We want a circuit board hung from a liquid basin in a mist-making robot, facing down, with something over it that keeps drips off. That something is your part, and it also carries the board.

Datum: the basin's centre line and the middle of its disc grid; x sideways, y rearward, mm.
- Basin: four bosses for 3.5 mm tapping screws, at (±76, −72) and (±76, −25). Their ends are level.
- Board: 130 × 64, centred on (0, −138), with M3 fixings on 120 × 54. Its upper face hangs 8 below the bosses' ends.
- Beside the bosses, disc units reach out to x ±66, and the basin's feet begin at x ±91.

Plugs are pushed in from below with up to 10 N, the farthest at x −44, y −161. The air is damp and may carry disinfectant. 800 a year.

The board lies in front of its supports, so the part is a flat U: a roof over the board, with two arms running back to the bosses. It is laser-cut from 1.9 mm DC01 and needs no bend.

The roof is 168 × 68 mm. It stands out 19 mm past the board at each side, so a drip from there falls clear. In front and behind it stands out only 2 mm, and a hanging drop is about 5 mm wide, so one from there could land on the board. Before the plate is fitted, a bead of neutral-cure silicone 3 mm high therefore goes along the top of these two edges, and sends the water off at the sides. The arms are 16 mm wide, from x 68 to 84, which passes between the disc units and the basin's feet.

The farthest plug sits off centre, so one arm takes 79% of its push and bends at the front screw: 7.9 × 89 = 700 N mm. Less the 4 mm hole, that arm gives 12 × 1.9² / 6 = 7.2 mm³, so about 97 MPa. DC01 can yield at as little as 140 MPa. A sheet of 1.52 mm would give only 12 × 1.52² / 6 = 4.6 mm³, so about 152 MPa, and the arm could stay bent.

Four holes take pressed-in standoffs, so the board is fitted from below with screws alone. The standoffs are bored through, and water on the roof could run down their threads to the board, so a dab of the same silicone closes each one on top. The plate is tumbled and zinc-plated. The model below shows the steel alone, without the silicone.

The part in FreeCAD (millimetres):

```python
"""Board roof. Its arms pass between the oscillators and the basin's legs."""

import FreeCAD as App
import Part
from FreeCAD import Vector

SIDES = (-1, 1)


def pair(x, y):
    return [(-x, y), (x, y)]


def corners(x, y):
    return [(i * x, j * y) for j in SIDES for i in SIDES]


shelf_t = 1.9  # on 1.52 a push on the farthest plug could leave an arm bent
standoff_d = 4.2  # the standoffs are bored through, so silicone closes them on top
mist_at, mist_size, mist_screws = (0, -138), (130, 64), corners(60, 27)  # it hangs face down under a plate on the basin, so that nothing drips on it
roof_arm = 16
roof_screws = pair(76, -72) + pair(76, -25)


def outline(height, points):
    """An extruded polygon; a third number rounds that corner."""
    vertices = [Vector(x, y, 0) for x, y, r in points]
    solid = Part.Face(Part.makePolygon(vertices + vertices[:1])).extrude(Vector(0, 0, height))
    for x, y, r in points:
        middle = Vector(x, y, height / 2)
        solid = solid.makeFillet(r, [e for e in solid.Edges if e.CenterOfMass.distanceToPoint(middle) < 0.001])
    return solid


def holes(height, diameter, at):
    return [Part.makeCylinder(diameter / 2, height + 2, Vector(x, y, -1)) for x, y in at]


def shifted(points, by):
    return [(x + by[0], y + by[1]) for x, y in points]


x, end = roof_screws[-1][0], roof_screws[-1][1] + roof_arm / 2
front, back = (mist_at[1] + s * (mist_size[1] / 2 + 2) for s in SIDES)  # a bead of silicone on top of both edges sends water off at the sides
half = [(x + roof_arm / 2, front, 3), (x + roof_arm / 2, end, 3), (x - roof_arm / 2, end, 3), (x - roof_arm / 2, back, 4)]
part = outline(shelf_t, half + [(-p[0], *p[1:]) for p in half[::-1]])
part = part.cut(holes(shelf_t, 4, roof_screws))
part = part.cut(holes(shelf_t, standoff_d, shifted(mist_screws, mist_at)))

result = part
Part.show(result)
```
